- 12,000 a year, two per robot, 326 mm apart under the front of a steel base plate.
- Each one carries and guides an end of a sprung bumper that weighs about half a kilogram.
- Datum: the plate's underside, midway between two M4 threads that lie 12 mm apart across the robot.
- A shoulder bolt, 6 mm in diameter and 50 mm long under its 10 mm head, runs fore and aft, 13 mm below the plate. Its head bears on the guide 16 mm behind the datum; its far end is fixed in the bumper 34 mm ahead.
- A spring round the bolt, 10 mm outside and 8 mm inside, pushes the bumper forward. It is 18 mm long as fitted and presses with 9 N, rising to 15 N.
- The bumper moves 4 mm back. One end must be able to move while the other stays put.
- Hard knocks are taken elsewhere.
- Stay within 40 mm below the plate. Floor dust and mopping water.

The bolt needs two supports in line, and the spring and the bolt's head each need a face. A U of 4 mm mild steel, opening downward, gives all of these in one blanked and bent piece, zinc plated against mopping water. It is 32 mm over its legs, as the bolt's 50 mm less the spring's 18 mm demands, and 28 mm wide. Both screws go up through its web from below before the bolt is fitted.

When one end of the bumper gives 4 mm alone, the bolts turn by 4 / 326, or 0.7 degrees. Over the 28 mm between the legs' middles that is 0.34 mm sideways. The rear hole is therefore a close 6.3 mm, and the front one a level slot 7.5 mm wide, which leaves 0.75 mm on each side. It is still smaller than the spring's 8 mm bore, so the coil keeps a full seat.

The slot is only 6.3 mm high, because a round 7.5 mm hole would let the bumper sag. Half its weight, 2.5 N some 80 mm ahead of the rear leg, turns each bolt with 200 N mm, and the spring's 9 N on the head's 5 mm radius holds only 45. In a round hole the bolt would drop 0.75 mm at the front and rise 0.15 mm in the rear one, a slope of 0.9 / 32, so the bumper's nose, 120 mm ahead of the guide, would hang about 4 mm low. In the slot it drops only 0.15 mm, a slope of 0.3 / 32. That leaves a sag of about 1.3 mm.

The holes are drilled after bending, the bolt's pair in line, so that errors of the bend don't make the bolt stick. The front one is then milled out sideways to its 7.5 mm.

The model, in FreeCAD:

```python
"""Guide. z = 0 is the floor, 65 mm below the datum; the robot's front is toward -y."""

import FreeCAD as App
import Part
from FreeCAD import Vector

PLATE_Z = 65
GUIDE_Z = 52
GUIDE_W = 32
GUIDE_L = 28
GUIDE_T = 4
GUIDE_SCREW_X = 6
GUIDE_BORE = 6.3
GUIDE_MOUTH = 7.5
UP = Vector(0, 0, 1)
BACK = Vector(0, 1, 0)


def rounded(width, top, radius):
    """A block from the guide's lower edge to top, with its two upper edges along x rounded."""
    bottom = GUIDE_Z - 11
    block = Part.makeBox(GUIDE_L, width, top - bottom, Vector(-GUIDE_L / 2, -width / 2, bottom))
    edges = [e for e in block.Edges
             if e.CenterOfMass.z > top - 0.01 and abs(e.CenterOfMass.y) > width / 2 - 0.01]
    return block.makeFillet(radius, edges)


# A bent strip; its inner radii are GUIDE_T
guide = rounded(GUIDE_W, PLATE_Z, 2 * GUIDE_T).cut(
    rounded(GUIDE_W - 2 * GUIDE_T, PLATE_Z - GUIDE_T, GUIDE_T))

bore = Part.makeCylinder(GUIDE_BORE / 2, GUIDE_W, Vector(0, 0, GUIDE_Z), BACK)

# the front slot lets the bolt turn sideways, but not sag
r = GUIDE_BORE / 2
x = GUIDE_MOUTH / 2 - r
slot = Part.Wire([
    Part.LineSegment(Vector(-x, 0, GUIDE_Z - r), Vector(x, 0, GUIDE_Z - r)).toShape(),
    Part.Arc(Vector(x, 0, GUIDE_Z - r), Vector(x + r, 0, GUIDE_Z), Vector(x, 0, GUIDE_Z + r)).toShape(),
    Part.LineSegment(Vector(x, 0, GUIDE_Z + r), Vector(-x, 0, GUIDE_Z + r)).toShape(),
    Part.Arc(Vector(-x, 0, GUIDE_Z + r), Vector(-x - r, 0, GUIDE_Z), Vector(-x, 0, GUIDE_Z - r)).toShape(),
])
mouth = Part.Face(slot).extrude(BACK * -GUIDE_W)

screws = [Part.makeCylinder(4.5 / 2, GUIDE_T + 2, Vector(side * GUIDE_SCREW_X, 0, PLATE_Z + 1), -UP)
          for side in (1, -1)]

for tool in [bore, mouth, *screws]:
    guide = guide.cut(tool)

result = guide.removeSplitter()
Part.show(result)
```
